Task: the back plate of a robot's connector box. Sizes are in mm from its centre.

The box is 280 × 146 outside and 254 × 120 inside, with M5 threads at (±105, ±66.5), (0, ±66.5) and (±133.5, 0). Inside, two pillars with M6 threads, 10 across flats, end on the plate at (±74, 0).

The plate carries:
- a power inlet: flange 140 × 43, opening 112 × 35, four M4 screws at 130 × 32;
- a signal inlet: flange 113 × 43, opening 85 × 35, four M4 screws at 103 × 32;
- an M16 × 1 air union, 20 in diameter;
- an M36 battery holder with a 44 mm head;
- an M6 earth screw;
- inside, a 96 × 50 board on four press-in posts at 86 × 40.

Where these go is up to you. Plugs are pushed and locked by hand. IP54, coolant splash, 400 a year.

Everything has to fit inside the 254 × 120 mm opening and leave the pillars' line free. So the inlets lie in two rows, at 28 mm below and above the middle. Their flanges leave a 13 mm lane, in which the pillar's screw has room for its 10 mm head.

The signal inlet is at the upper left with the air union beside it at (12, 28). The longer power inlet is below. The battery holder takes the lower right corner at (90, −31), and the board hangs inside above it. The earth screw is at (−110, −28).

The plate is S235, 5 mm thick and 284 × 150 mm. That thickness takes threads directly: seven turns of M4 for the inlets and five of M6 for the earth, so no loose nuts are needed there.

Outline and windows are laser-cut, and the threads are drilled and tapped in a jig. The plate is tumbled before powder coating. For the coating, the threads and the posts' holes are plugged, and a disc 26 mm across is masked round the earth thread on the inner face (z = 0 in the program): the earth lead's ring terminal must lie on bare steel, not on paint.

The part in FreeCAD (millimetres):

```python
"""Connector plate."""

import FreeCAD as App
import Part
from FreeCAD import Vector

CLEAR = {3: 3.4, 4: 4.5, 5: 5.5, 6: 6.6, 8: 9, 10: 11, 12: 13.5, 16: 17.5, 20: 22}
PANEL_THICK = 5

BOX_BACK = 363
BOX_HALF = 140
BOX_FROM = 30
BOX_TO = 176
BOX_RIM = 13
BOX_MIDDLE = (BOX_FROM + BOX_TO) / 2
PANEL_SCREWS = [*[Vector(BOX_BACK, y, z) for y in (-105, 0, 105) for z in (BOX_FROM + BOX_RIM / 2, BOX_TO - BOX_RIM / 2)],
                *[Vector(BOX_BACK, way * (BOX_HALF - BOX_RIM / 2), BOX_MIDDLE) for way in (-1, 1)]]
POWER_INLET, SIGNAL_INLET = ((-17, -28), 140), ((-62, 28), 113)  # Han 24 B and 16 B: middle, length
INLET_HOLES = 32
INLET_WINDOW = 35
BATTERY_AT, BATTERY_THREAD, AIR_INLET_AT, AIR_THREAD, PANEL_EARTH_AT = (90, -31), 36, (12, 28), 16, (-110, -28)
BOARD_AT = (74, 32)
BOARD_HOLES = (86, 40)
PILLAR_AT = [(-74, 0), (74, 0)]


def inlet_holes(inlet):
    (u, v), length = inlet
    return [(u + i * (length - 10) / 2, v + j * INLET_HOLES / 2) for i in (-1, 1) for j in (-1, 1)]


BOARD_POSTS = [(BOARD_AT[0] + i * BOARD_HOLES[0] / 2, BOARD_AT[1] + j * BOARD_HOLES[1] / 2) for i in (-1, 1) for j in (-1, 1)]
PANEL_HOLES = [(p.y, p.z - BOX_MIDDLE) for p in PANEL_SCREWS]


def rectangle(u, v, width, height, radius):
    """A block as thick as the panel, on z = 0, with its upright edges rounded."""
    block = Part.makeBox(width, height, PANEL_THICK, Vector(u - width / 2, v - height / 2, 0))
    return block.makeFillet(radius, [e for e in block.Edges if e.BoundBox.ZLength > PANEL_THICK / 2])


BOX_HEIGHT = BOX_TO - BOX_FROM
STANDOFF_D = 4.2

holes = [*[(*p, CLEAR[5]) for p in PANEL_HOLES],
         *[(*p, CLEAR[6]) for p in PILLAR_AT],
         (*BATTERY_AT, BATTERY_THREAD + 0.5),
         *[(*p, 4) for p in inlet_holes(POWER_INLET) + inlet_holes(SIGNAL_INLET)],  # Inlet screws
         (*AIR_INLET_AT, AIR_THREAD),  # Air fitting
         (*PANEL_EARTH_AT, 6),  # Earth screw
         *[(*p, STANDOFF_D) for p in BOARD_POSTS]]  # Standoffs
windows = [rectangle(*at, length - 28, INLET_WINDOW, 2) for at, length in (POWER_INLET, SIGNAL_INLET)]

piece = rectangle(0, 0, 2 * BOX_HALF + 4, BOX_HEIGHT + 4, 8)
piece = piece.cut(windows + [Part.makeCylinder(d / 2, PANEL_THICK + 2, Vector(u, v, -1)) for u, v, d in holes])

result = piece
Part.show(result)
```
